On a gearbox's output shaft, the cone of a tapered roller bearing must be clamped against a spacer and stay clamped, and the same piece must carry the 75 mm output seal. Measured from the cone's back, which is 55 to 72 mm across, toward the shaft's end, the shaft has a 54.97 mm ground pilot up to 9 mm with an O-ring in it, and an M54 × 1.5 thread from 13 to 23; the seal's lip runs at about 3 mm and is pushed on from the shaft's end, and a coupling begins at 30. It turns at up to 600 rpm, both ways and with sudden reversals, in grease inside and wash water outside; 2,400 a year.

A thread has play, so a nut centred by its thread alone would make the seal's lip wobble. This one has a 55 mm pilot bore, 10 long, that sits on the shaft's ground pilot with 0.03 mm of play. Pilot, bearing face and the 75 mm land are ground in one holding. The land is 7 mm long and induction-hardened, for which C45 carries enough carbon.

A cone from 72 to 75 mm leads the lip on from the shaft's end. A 20° ramp in the bore's mouth, 2 mm long, lets the O-ring enter uncut; that ring shuts the way along the thread.

Four 5 mm holes take a pin spanner. Because the drive reverses, two M5 set screws over the thread lock the nut. At 22 mm it stops 8 mm short of the coupling.

The part in CadQuery (millimetres):

```python
"""Preload nut. Clamps the cone on the spacer, and is locked by two set screws. It is centred on the shaft's pilot, and the output seal runs on its hardened land.

z = 0 is the face on the cone's back, and the shaft's end lies toward -Z."""

import math
import cadquery as cq


def lathed(outline):
    """A round piece about Z, from the (diameter, z) corners of its half section."""
    points = [(d / 2, z) for d, z in outline]
    return cq.Workplane("XZ").polyline(points).close().revolve(360, (0, 0, 0), (0, 1, 0))


def drilled(d, depth, tap=0, tap_depth=0):
    """The room that a hole takes, from its mouth at z = 0 downward."""
    mouth = tap or d
    wall = [(mouth + 2 * EDGE, 0), (mouth, -EDGE)]
    if tap:
        wall += [(tap, -tap_depth), (d, -tap_depth)]
    tip = -depth - d / 2 * math.tan(math.radians(90 - DRILL_POINT / 2))
    return lathed([(0, 0), *wall, (d, -depth), (0, tip)])


EDGE = 0.3  # chamfer at the mouth of a hole, and on cut edges that a hand meets
LEAD_IN = 0.6  # chamfer of spigots, bores and seats
DRILL_POINT = 140
RAMP_L = 2
RAMP_ANGLE = 20
OUTPUT_BEARING = (55, 90, 23)
OUTPUT_SEAL = (75, 100, 10)
NUT_L = 22
NUT_THREAD = 54
NUT_PILOT_D = OUTPUT_BEARING[0]
NUT_PILOT_L = 10
NUT_LAND_L = 7
NUT_NOSE_D = 72
NUT_HOLES_R, NUT_HOLES = 31.5, (45, 135, 225, 315)
NUT_HOLE = drilled(5, 5)
NUT_SCREWS = (90, 270)
NUT_SCREW_AT = -17
NUT_SCREW_THREAD = drilled(4.2, 14, tap=5, tap_depth=12)
NUT_OUTSIDE = [
    (OUTPUT_SEAL[0] - 2 * EDGE, 0),
    (OUTPUT_SEAL[0], -EDGE),
    (OUTPUT_SEAL[0], -NUT_LAND_L),
    (NUT_NOSE_D, -NUT_LAND_L - 4),
    (NUT_NOSE_D, -NUT_L + LEAD_IN),
    (NUT_NOSE_D - 2 * LEAD_IN, -NUT_L),
]
NUT_BORE = [
    (NUT_THREAD + 2 * LEAD_IN, -NUT_L),
    (NUT_THREAD, -NUT_L + LEAD_IN),
    (NUT_THREAD, -NUT_PILOT_L - 0.5),
    (NUT_PILOT_D, -NUT_PILOT_L),
    (NUT_PILOT_D, -RAMP_L),
    (NUT_PILOT_D + 2 * RAMP_L * math.tan(math.radians(RAMP_ANGLE)), 0),
]

nut = lathed(NUT_OUTSIDE + NUT_BORE)

hole = NUT_HOLE.rotate((0, 0, 0), (1, 0, 0), 180).translate((NUT_HOLES_R, 0, -NUT_L))
for angle in NUT_HOLES:
    nut = nut.cut(hole.rotate((0, 0, 0), (0, 0, 1), angle))

screw = NUT_SCREW_THREAD.rotate((0, 0, 0), (0, 1, 0), 90).translate((NUT_NOSE_D / 2, 0, NUT_SCREW_AT))
for angle in NUT_SCREWS:
    nut = nut.cut(screw.rotate((0, 0, 0), (0, 0, 1), angle))

result = nut
```
